Four of these hold a servo motor together by pulling its two end shields onto an aluminium housing between them.

Zero is the seat under the head, in the front shield. The head has a counterbore of Ø9.5 x 6 and must not rise out of it, as the machine's face lies there. From zero the bolt passes 4 mm of shield through a Ø5.5 hole, then 164 mm of housing through a Ø6 channel, and reaches an M5 thread in the cast rear shield from 168 to 176. Beyond that there is free room to 190.

Each must clamp with about 2.8 kN. The motor warms by up to 60 K, and aluminium grows about twice as much as steel. Coolant can reach the bolt. It is tightened from the front with a hexagon key. 16,000 a year.

Heat decides this bolt. Over 168 mm the aluminium outgrows the steel by about 168 x 12e-6 x 60 = 0.12 mm, and the bolt has to stretch by that much on top of its preload. A slim shank of Ø4.5 is springy: 2.8 kN stretches it by 0.14 mm, and the heat adds at most 2.3 kN. That makes 5.1 kN on 14.2 mm², or 360 MPa, well under the 640 MPa yield of class 8.8.

Headed wire suits the shape and number. In 23MnB4 the head is formed in two blows and the M5 thread rolled straight onto the wire, which is why the shank is thinner than the thread. Then the bolt is hardened, tempered and blackened.

The head is Ø8.5 x 5 with a 4 mm socket, and lies 1 mm below the machine's face. At 180 long, the tip passes the rear thread by 4 mm, so all 8 mm of it are used. The bolt's thread is 20 long and starts 8 mm ahead of the shield's.

The part in build123d (millimetres):

```python
"""Tie bolt."""

from build123d import *

TIE_BOLT_L, TIE_THREAD_L, TIE_SHANK_D = 180, 20, 4.5  # M5 rolled on its wire, tightened to 2.8 Nm


def outline(corners, plane=Plane.XY):
    """A closed sketch through (x, y) or (x, y, corner radius)."""
    with BuildSketch(plane) as sketch:
        Polygon(*[c[:2] for c in corners], align=None)
        for radius in sorted({c[2] for c in corners if len(c) > 2}):
            spots = [Vector(c[:2]) for c in corners if c[2:] == (radius,)]
            fillet([v for v in sketch.vertices() if any((Vector(v) - s).length < 1e-6 for s in spots)], radius)
    return sketch.sketch


def section(corners):
    """A half section, to revolve about Z."""
    return outline(corners, Plane.XZ)


TIE_HEAD_D, TIE_HEAD_H, TIE_KEY, TIE_SOCKET = 8.5, 5, 4, 2.8  # the head of ISO 4762 M5
TIE_TIP = [(0, -TIE_BOLT_L), (1.9, -TIE_BOLT_L)]
TIE_HEAD = [(TIE_SHANK_D / 2, 0, 0.3), (TIE_HEAD_D / 2, 0, 0.3), (TIE_HEAD_D / 2, TIE_HEAD_H, 0.5), (0, TIE_HEAD_H)]

run_out = TIE_THREAD_L - TIE_BOLT_L
with BuildPart() as bolt:
    revolve(section([*TIE_TIP, (5 / 2, 1 - TIE_BOLT_L), (5 / 2, run_out), (TIE_SHANK_D / 2, run_out), *TIE_HEAD]), Axis.Z)
    with BuildSketch(Plane.XY.offset(TIE_HEAD_H)):
        RegularPolygon(TIE_KEY / 2, 6, major_radius=False)
    extrude(amount=-TIE_SOCKET, mode=Mode.SUBTRACT)

result = bolt.part
```
